- This is the end wall of a control cabinet whose front slopes at 45°.
- Datum: arm axis for x and y, shop floor for heights.
- Outer face at x = 950; base deck at 221.35 mm.
- Side walls: outer faces at y = ±228, ending at x = 874. On one side that edge is also the door's jamb.
- Cabinet floor: fits inside, with corners rounded to 23.1 mm at x = 948.1.
- Sloping top: 1.9 mm sheet. Its underside is 1,000 mm high at x = 874 and 924 mm at x = 950.
- A 2.5 kg electrical module, 204 x 140 mm, hangs on the inside by four M4 screws at y = ±92, heights 505 and 625.
- IP54, people pass close by.
- One per cabinet, 200 cabinets a year.

People brush past this end, and the floor's corners are already round, so the panel wraps both corners itself. It is one laser-cut sheet of 1.9 mm DC01 with two bends formed on a round punch: 23.1 mm inside, 25 mm outside.

The legs run back 76 mm to x = 874, where they butt against the side walls. That puts the seams on flat sheet, where they can be dressed flush, and gives the door a straight edge.

The top edge follows the slope's underside. It is level across the flat, climbs round the corners and rises at 45° along the legs, so the sloping sheet rests on it for welding.

Four 4.5 mm holes take the module's M4 screws from outside. At 2.5 kg it needs no reinforcement.

The part in CadQuery (millimetres):

```python
"""End panel."""

import math
import cadquery as cq

CLEAR = {4: 4.5}
BEAM_H = 100
FOOT_GAP = 15
BEAM_TOP = FOOT_GAP + BEAM_H
DECK_T = 6.35
GIRDER = 100
DECK_Z = BEAM_TOP + GIRDER + DECK_T
TOP_Z = 1247
SHEET = 1.9
CABINET_X1 = 950
CABINET_Y = 228
SLOPE_X, SLOPE = 630, 45
JAMB_X, CORNER_R = 874, 25
END_SCREW_Z, MOUNT_SCREWS = 565, [(y, z) for y in (-92, 92) for z in (-60, 60)]

FALL = math.tan(math.radians(SLOPE))


def under_top(x):
    """The height of the top panel's underside."""
    return min(TOP_Z - SHEET, TOP_Z - (x - SLOPE_X) * FALL - SHEET / math.cos(math.radians(SLOPE)))


def corner_cut(side):
    """What the slope takes off a round corner; the cut stands square to the sheet."""
    x, y = CABINET_X1 - CORNER_R, side * (CABINET_Y - CORNER_R)
    sections = []
    for angle in range(0, 91, 10):
        c, s = math.cos(math.radians(angle)), side * math.sin(math.radians(angle))
        low = under_top(x + CORNER_R * c)
        corners = [(CORNER_R - 5, low), (CORNER_R + 3, low), (CORNER_R + 3, TOP_Z), (CORNER_R - 5, TOP_Z)]
        sections.append(cq.Wire.makePolygon([cq.Vector(x + r * c, y + r * s, z) for r, z in corners], close=True))
    return cq.Workplane(obj=cq.Solid.makeLoft(sections))


def rounded_block(inset):
    """A block as wide as the cabinet less the inset, with its two outer corners round."""
    return (
        cq.Workplane("XY", origin=(JAMB_X, 0, DECK_Z))
        .box(CABINET_X1 - inset - JAMB_X, 2 * (CABINET_Y - inset), under_top(JAMB_X) + 10 - DECK_Z,
             centered=(False, True, False))
        .edges("|Z and >X")
        .fillet(CORNER_R - inset)
    )


def make_end_panel():
    x, y = CABINET_X1 - CORNER_R, CABINET_Y - CORNER_R
    slope = (
        cq.Workplane("XZ")
        .polyline([(JAMB_X, under_top(JAMB_X)), (x, under_top(x)), (x, TOP_Z), (JAMB_X, TOP_Z)])
        .close()
        .extrude(CABINET_Y, both=True)
    )
    low = under_top(CABINET_X1)
    end = (
        cq.Workplane("XY", origin=(x, 0, low))
        .box(CORNER_R, 2 * y, TOP_Z - low, centered=(False, True, False))
    )
    screws = (
        cq.Workplane("YZ", origin=(CABINET_X1, 0, END_SCREW_Z))
        .pushPoints(MOUNT_SCREWS)
        .circle(CLEAR[4] / 2)
        .extrude(-SHEET)
    )
    return (
        rounded_block(0)
        .cut(rounded_block(SHEET))
        .cut(slope)
        .cut(end)
        .cut(corner_cut(-1))
        .cut(corner_cut(1))
        .cut(screws)
    )


result = make_end_panel()
```
